Closes the back of a benchtop case and its key console, and carries the electrics. Positions are from the case's centre line (x) and the bench (z), in mm.

- Case back: x -120 to 120, z 7 to 205. Console back: x 120 to 152, z 12 to 145.
- M3 nuts in the case's rear flanges: x ±109, z 36, 120 and 176.
- Four M4 screw heads, 8 across and 3.1 high, stand on those flanges at x ±109, z 20 and 192. They hold the unit's front and must stay tight when the cover comes off.
- Circuit board 160 x 44, fixing holes 150 x 34 apart, kept high above leaks. Two trimmers, 28 either side of its centre and 15 above, are set from outside.
- One M8 supply socket, an M12 fuse holder 30 deep, an M12 signal socket, a snap-in switch 19 x 12.7.
- Two motors end 3.5 in front of the cover, x ±43 to ±85, z 69 to 112. Total heat 20 W.

The case already has the flanges, so the cover can be one flat piece of 1.5 mm aluminium, laser-cut to the outline of case and console together. Six 3.4 mm holes fix it. Four 9 mm holes let the M4 heads through, so it lies flat and the front stays fixed when it comes off.

The board goes at z 177, which puts its lower edge at 155, above the motors. Two 4 mm holes reach the trimmers. The sockets, fuse and switch sit in a row at z 58, where the 30 mm fuse holder passes under the motors.

For the heat there are three groups of seven slots, 3 x 36 mm: one low in the middle, where air enters, and one above each motor. The edges are broken and the sheet is powder-coated, with the holes for the board's standoffs masked.

The part in build123d (millimetres):

```python
"""Rear cover. It closes the case and the console. Drawn flat: y is the height above the bench, z = 0 the outer face, and z runs into the case"""

from build123d import *

CASE_W = 240
CASE_TOP = 205
FOOT_H = 5
BASE_T = 2
CASE_Z = FOOT_H + BASE_T
SHEET = 1.5
FIX_X = 109
TIE_ZS = (20, 192)
REAR_ZS = (36, 120, 176)
CONSOLE_W = 32
CONSOLE_Z = 12
CONSOLE_TOP = 145
BOARD_Z = 177
BOARD_POSTS = (150, 34)
TRIMMERS = [(-28, 15), (28, 15)]  # pump speeds, set through the rear cover
INLET_Z, JACK_X, FUSE_X, SWITCH_X, LINK_X = 58, -70, -42, -10, 40
VENT, VENT_PITCH, VENT_COUNT, VENT_Z = (3, 36), 8, 7, 130
TIE_HOLE_D, TRIMMER_HOLE_D = 9, 4
SIDES = (-1, 1)
PUMP_X = 64
CLEAR = {3: 3.4, 4: 4.5, 5: 5.5}
CLINCH_HOLE = 4.2  # self-clinching nuts and standoffs, M3
CUT = Mode.SUBTRACT


def both(x, y):
    return [(side * x, y) for side in SIDES]


TIES = [at for z in TIE_ZS for at in both(FIX_X, z)]
REAR_SCREWS = [at for z in REAR_ZS for at in both(FIX_X, z)]
VENTS = [*both(PUMP_X, VENT_Z), (0, REAR_ZS[0] - 6)]
TRIMMER_HOLES = [(x, BOARD_Z + y) for x, y in TRIMMERS]
BOARD_SCREWS = [(x * BOARD_POSTS[0] / 2, y * BOARD_POSTS[1] / 2) for x in SIDES for y in SIDES]

left, right, far = -CASE_W / 2, CASE_W / 2, CASE_W / 2 + CONSOLE_W
with BuildPart() as cover:
    with BuildSketch() as blank:
        Polygon((left, CASE_Z), (right, CASE_Z), (right, CONSOLE_Z), (far, CONSOLE_Z), (far, CONSOLE_TOP), (right, CONSOLE_TOP), (right, CASE_TOP), (left, CASE_TOP), align=None)
        fillet(blank.vertices(), 2)
        for d, places in (
            (CLEAR[3], REAR_SCREWS),
            (TIE_HOLE_D, TIES),
            (CLINCH_HOLE, [(x, BOARD_Z + y) for x, y in BOARD_SCREWS]),
            (TRIMMER_HOLE_D, TRIMMER_HOLES),
            (8.2, [(JACK_X, INLET_Z)]),
            (12.2, [(FUSE_X, INLET_Z), (LINK_X, INLET_Z)]),
        ):
            with Locations(*places):
                Circle(d / 2, mode=CUT)
        with Locations((SWITCH_X, INLET_Z)):
            Rectangle(19.2, 12.9, mode=CUT)
        with Locations(*VENTS), GridLocations(VENT_PITCH, 0, VENT_COUNT, 1):
            SlotOverall(VENT[1], VENT[0], rotation=90, mode=CUT)
    extrude(amount=SHEET)

result = cover.part
```
